A servo motor turns a robot's forearm through a spur pair, and this is the small gear on the motor's shaft. Measured from the motor's mounting face, the 12 mm shaft has a shoulder at 5 mm and ends at 36 mm. It carries a 4 mm parallel key and an M5 thread in its end. The mating wheel has 78 teeth of module 1 at 20°, lies between 24 and 36 mm, and runs at a centre distance of 51 mm. The motor goes in with the gear already on it, through a 30 mm hole. Torque peaks at 4.8 N·m and speed at 3,900 rpm, in grease, with constant reversals. We make 3,000 arms a year, with one such gear in each.

Centre distance and wheel fix the tooth count: 2 × 51 − 78 = 24. The tips are then 26 mm across and pass the 30 mm hole with 2 mm all round.

At the peak the teeth carry 4.8 / 0.012 = 400 N. Over 12 mm of face that bends them with about 100 MPa, which is modest, so wear under constant reversal decides the material. 16MnCr5 is turned, broached, hobbed, case-hardened and ground.

The teeth are 14 mm wide and overlap the wheel at both ends, by 1.5 and 0.5 mm, so small errors in depth don't shorten the contact. Behind them the hub is 21 mm across, just under the 21.5 mm root, so the hob runs out freely. The hub still has 2.7 mm of metal over the keyway.

The gear is 31.5 mm long and stands 0.5 mm proud of the shaft's end. A washer under the end screw therefore clamps it against the shoulder.

The model, in build123d:

```python
"""J4 pinion. z = 0 is its end at the shaft's shoulder, 5 mm from the motor's mounting face; z runs toward the shaft's end."""

import math
from collections import namedtuple
from build123d import *

def polar(r, angle, at=(0, 0)):
    return at[0] + r * math.cos(math.radians(angle)), at[1] + r * math.sin(math.radians(angle))


def both(half):
    return -half, half


LEAD_IN = 0.5
KEYS = {10: (3, 1.4), 12: (4, 1.8), 15: (5, 2.3), 16: (5, 2.3), 19: (6, 2.8), 24: (8, 3.3)}  # DIN 6885: width, depth in the hub
Motor = namedtuple("Motor", "side length spigot pilot pcd screw shaft reach end_screw watts torque amps rpm grams")
ROLL_MOTOR = Motor(80, 125, 70, 3, 90, 5, 12, 36, 5, 500, 1.6, 2.4, 4500, 2900)
COLLAR = 2  # the shaft's shoulder stands this far out of the spigot
Pair = namedtuple("Pair", "module pinion wheel width")
J4_SPUR = Pair(1, 24, 78, 12)
BACKLASH = 0.05
AXES = {"X": Vector(1, 0, 0), "Y": Vector(0, 1, 0), "Z": Vector(0, 0, 1)}
PLANES = {"X": Plane.YZ, "Y": Plane.XZ, "Z": Plane.XY}
FEATURES = []  # each machined feature, in the order it is cut; the machine programs are written from it


def normal(side):
    return AXES[side[1]] * (1 if side[0] == "+" else -1)


def plane(axis, level):
    return Plane(AXES[axis] * level, PLANES[axis].x_dir, PLANES[axis].z_dir)


def on(side, level, at=(0, 0)):
    """The place at a point of that side, its z pointing out."""
    return Location(Plane(plane(side[1], level).from_local_coords(at), PLANES[side[1]].x_dir, normal(side)))


def note(kind, **sizes):
    FEATURES.append({"kind": kind, **sizes})


def outline(corners):
    """A polygon; a third number rounds that corner."""
    turn = sum(a[0] * b[1] - a[1] * b[0] for a, b in zip(corners, [*corners[1:], corners[0]]))
    with BuildSketch(mode=Mode.PRIVATE) as sketch:
        Polygon(*[c[:2] for c in corners][::1 if turn > 0 else -1], align=None)
        for u, v, *radius in corners:
            if radius and radius[0]:
                fillet(sketch.vertices().sort_by_distance((u, v, 0))[0], radius[0])
    return sketch.sketch.face()


def oblong(us, vs, radius=0):
    return outline([(us[0], vs[0], radius), (us[1], vs[0], radius), (us[1], vs[1], radius), (us[0], vs[1], radius)])


def pad(axis, sketch, start, end, mode=Mode.ADD):
    return extrude(plane(axis, start) * sketch, amount=end - start, dir=AXES[axis], mode=mode)


def spun(profile, axis="Z", at=(0, 0), mode=Mode.ADD):
    """A profile of (radius, station) revolved about an axis through at."""
    place = on("+" + axis, 0, at)
    return revolve(place * (Plane.XZ * outline(profile)), Axis(place.position, AXES[axis]), mode=mode)


def steps(start, *lengths):
    """A stepped profile from a station, by (diameter, up to station)."""
    points = []
    for d, end in lengths:
        points += [(d / 2, start), (d / 2, end)]
        start = end
    return points


def turned(outside, inside=None, edge=LEAD_IN, thread=None):
    """A lathe piece about z, its outside corners chamfered. thread: (size, from, to)."""
    loop, profile = outside + (inside or [(0, outside[0][1]), (0, outside[-1][1])])[::-1], []
    for a, b, c in zip([loop[-1], *loop[:-1]], loop, [*loop[1:], loop[0]]):
        back, ahead = Vector(a) - Vector(b), Vector(c) - Vector(b)
        if edge and b[0] and ahead.cross(back).Z > 0 and abs(back.dot(ahead)) < 1e-6 and min(back.length, ahead.length) > 2.5 * edge:
            profile += [tuple(Vector(b) + way.normalized() * edge)[:2] for way in (back, ahead)]
        else:
            profile.append(b)
    spun(profile)
    note("turned", profile=profile, thread=thread)


def keyway(shaft, start, end, twin=False):
    width, depth = KEYS[shaft]
    pad("Z", oblong(both(shaft / 2 + depth) if twin else (0, shaft / 2 + depth), both(width / 2)), start, end, Mode.SUBTRACT)
    note("keyway", width=width, to=shaft / 2 + depth, start=start, end=end)


def flank(module, teeth, radius, backlash):
    """Half the angle of an involute tooth at that radius; pressure angle 20 degrees."""
    involute = lambda a: math.tan(a) - a
    base = module * teeth / 2 * math.cos(math.radians(20))
    return math.degrees((math.pi / 2 - backlash) / teeth + involute(math.radians(20)) - involute(math.acos(min(base / radius, 1))))


def tooth_gap(module, teeth, middle, backlash=BACKLASH):
    pitch_r = module * teeth / 2
    root, tip = pitch_r - 1.25 * module, pitch_r + 1.15 * module
    foot = max(root + 0.2 * module, pitch_r * math.cos(math.radians(20)))
    radii = [foot + (tip - foot) * (k / 5) ** 1.5 for k in range(6)]
    left, right = ([polar(r, middle + way * (180 / teeth - flank(module, teeth, r, backlash))) for r in (root, *radii)] for way in (-1, 1))
    with BuildSketch(mode=Mode.PRIVATE) as gap:
        with BuildLine():
            Spline(*left[1:])
            Line(left[-1], right[-1])
            Spline(*right[:0:-1])
            Polyline(right[1], right[0], left[0], left[1])
        make_face()
    return gap.sketch.face()


def tip_d(module, teeth):
    return module * (teeth + 2)


def hobbed(module, teeth, start, end):
    gap = pad("Z", tooth_gap(module, teeth, 180 / teeth), start, end, Mode.PRIVATE)
    add([Rot(0, 0, 360 * k / teeth) * gap for k in range(teeth)], mode=Mode.SUBTRACT)
    note("teeth", module=module, teeth=teeth, start=start, end=end)


motor = ROLL_MOTOR
pair = J4_SPUR

length = motor.reach - motor.pilot - COLLAR + 0.5
teeth_from = length - pair.width - 2
with BuildPart() as pinion:
    turned(steps(0, (pair.module * (pair.pinion - 3), teeth_from), (tip_d(pair.module, pair.pinion), length)), steps(0, (motor.shaft, length)))
    keyway(motor.shaft, 0, length)
    hobbed(pair.module, pair.pinion, teeth_from, length)

result = pinion.part
```
